Four air cylinders on a robot's gripper hold a tray down. They stand in pairs, and each pair needs a carrier across the top of the gripper's frame: two per robot, 2,000 a year.

Zero is the carrier's middle, on the frame's top plate.
- Frame: four M8 threads at ±35 mm along the carrier and ±25 across.
- Two screw heads, 13 mm wide and 8 high, stand up from the frame at 150 mm to one side, ±24 across. The frame's top ends at 170 mm on that side and at 72 on the other.
- Cylinders: upright at ±210 mm, bodies 76 mm square, each with four M8 threads in its foot at ±28/±28. A 16 mm rod comes out below.
- Two hose ties with M5 screws, ±97 mm along.

Each cylinder pushes down with 480 N and so lifts its end of the carrier. The whole gripper counts as payload. Some splashing is possible.

This is a flat plate, 508 × 100 × 15 mm, laser-cut from 5052 and anodised. Its length takes both cylinder feet with 6 mm to spare at each end.

Each cylinder's push bends the plate upward from the frame screws: 480 N × 175 mm = 84 N m. Through the two 9 mm holes there, 82 × 15² / 6 = 3.1 cm³ remain, so the stress is 27 MPa. That is low, but the thickness also gives the M5 threads for the hose ties a full 15 mm, and keeps the cylinders upright.

The holes follow the neighbours: four for the frame, and four round each rod for screws that go up into the cylinder's foot. A 28 mm hole lets each rod pass with 6 mm all round. Two 18 mm holes clear the frame's screw heads, so the plate lies flat. The cylinders are screwed on from below first, and the pair then goes onto the frame as one unit.

The part in build123d (millimetres):

```python
"""Cross plate."""

import math
from functools import cache
from typing import NamedTuple
from build123d import *

LEAD_IN = 0.5
PITCH = {3: 0.5, 4: 0.7, 5: 0.8, 6: 1, 8: 1.25, 10: 1.5, 12: 1.75, 16: 2}
CLEARANCE = {3: 3.4, 4: 4.5, 5: 5.5, 6: 6.6, 8: 9, 10: 11, 12: 13.5, 16: 17.5, 24: 26}
COUNTERBORE = {5: 10, 6: 11, 8: 15, 10: 18, 12: 20, 16: 26, 24: 48}
CUT = Mode.SUBTRACT
CENTRE = [(0, 0)]
WAYS = {"+X": (1, 0, 0), "-X": (-1, 0, 0), "+Y": (0, 1, 0), "-Y": (0, -1, 0), "+Z": (0, 0, 1), "-Z": (0, 0, -1)}


def facing(way, x=0, y=0, z=0):
    """The plane of a face through (x, y, z) that looks that way."""
    return Plane((x, y, z), x_dir=WAYS["+Y" if "X" in way else "+X"], z_dir=WAYS[way])


def grid(x, y):
    """Spots at plus and minus x and y."""
    return [(u, v) for u in sorted({-x, x}) for v in sorted({-y, y})]


def oblong(x0, x1, y0, y1, r=0):
    return [(x0, y0, r), (x1, y0, r), (x1, y1, r), (x0, y1, r)]


class Holes(NamedTuple):
    """Like holes that go into a face. With a pitch they are tapped; sunk is a counterbore's diameter and depth."""

    face: Plane
    spots: list
    d: float
    depth: float
    through: bool = False
    pitch: float = 0
    sunk: tuple = (0, 0)
    fit: bool = False

    @property
    def drilled(self):
        """Blind threads are drilled three pitches deeper."""
        return self.depth + (0 if self.through else 3 * self.pitch)


def tapped(face, spots, d, depth, through=False, pitch=0):
    return Holes(face, spots, d, depth, through, pitch or PITCH[d])


def clear(face, spots, screw, depth, sunk=0):
    return Holes(face, spots, CLEARANCE[screw], depth, True, sunk=(COUNTERBORE[screw], sunk) if sunk else (0, 0))


def outline(corners):
    """A closed wire through (x, y) or (x, y, corner radius)."""
    points, turns, edges = [Vector(*c[:2]) for c in corners], [], []
    for k, (corner, p) in enumerate(zip(corners, points)):
        r = corner[2] if len(corner) > 2 else 0
        back, on = (points[k - 1] - p).normalized(), (points[(k + 1) % len(points)] - p).normalized()
        half = math.radians(back.get_angle(on)) / 2
        leg = r / math.tan(half)
        turns.append([p + back * leg, p + (back + on).normalized() * (r / math.sin(half) - r), p + on * leg] if r else [p])
    for this, following in zip(turns, turns[1:] + turns[:1]):
        if len(this) > 1:
            edges.append(Edge.make_three_point_arc(*this))
        if (following[0] - this[-1]).length > 1e-6:
            edges.append(Edge.make_line(this[-1], following[0]))
    return Wire(edges)


def prism(shape, z0, z1, face=Plane.XY, mode=Mode.ADD):
    """Extrudes corners or a sketch from z0 to z1 above the face."""
    extrude(face.offset(z0) * (Face(outline(shape)) if isinstance(shape, list) else shape), z1 - z0, dir=face.z_dir, mode=mode)


def disc(d, z0, z1, face=Plane.XY, spots=CENTRE, mode=Mode.ADD):
    with Locations(face.offset(z0)), Locations(*spots):
        Cylinder(d / 2, z1 - z0, align=(Align.CENTER, Align.CENTER, Align.MIN), mode=mode)


def drill(*patterns):
    holes = []
    for h in patterns:
        r, (sunk_d, sunk) = h.d / 2, h.sunk
        mouth = [(sunk_d / 2, 0), (sunk_d / 2, -sunk), (r, -sunk)] if sunk else [(r + LEAD_IN, 0), (r, -LEAD_IN)] if h.fit else [(r, 0)]
        tip = [(r - h.pitch / 2, -h.depth), (r - h.pitch / 2, -h.drilled)] if h.drilled > h.depth else []
        tool = Solid.revolve(Plane.XZ * Face(outline([(0, 0), *mouth, (r, -h.depth), *tip, (0, -h.drilled)])), 360, Axis.Z)
        holes += [h.face * Pos(*spot) * tool for spot in h.spots]
    add(holes, mode=CUT)


BEAM_X = -150
PUSH_X = 210
CROSS_PLATE = 15
CROSS_HOLES = clear(Plane.XY.offset(CROSS_PLATE), grid(35, 25), 8, CROSS_PLATE)
PUSH_THREADS = tapped(facing("-Z"), grid(28, 28), 8, 18, True)
PUSH_HOLES = clear(CROSS_HOLES.face, [(x + u, v) for x, _ in grid(PUSH_X, 0) for u, v in PUSH_THREADS.spots], 8, CROSS_PLATE)
CROSS_TIE_THREADS = tapped(CROSS_HOLES.face, grid(97, 0), 5, CROSS_PLATE, True)
FRAME_ARM_SPOTS = [(BEAM_X, v) for _, v in grid(0, 24)]


@cache
def make_cross_plate():
    with BuildPart() as plate:
        prism(oblong(-PUSH_X - 44, PUSH_X + 44, -50, 50, 6), 0, CROSS_PLATE)
        disc(28, 0, CROSS_PLATE, spots=grid(PUSH_X, 0), mode=CUT)
        disc(18, 0, CROSS_PLATE, spots=FRAME_ARM_SPOTS, mode=CUT)  # room for the two screw heads that stand up from the frame
        drill(CROSS_HOLES, PUSH_HOLES, CROSS_TIE_THREADS)
    return plate.part


result = make_cross_plate()
```
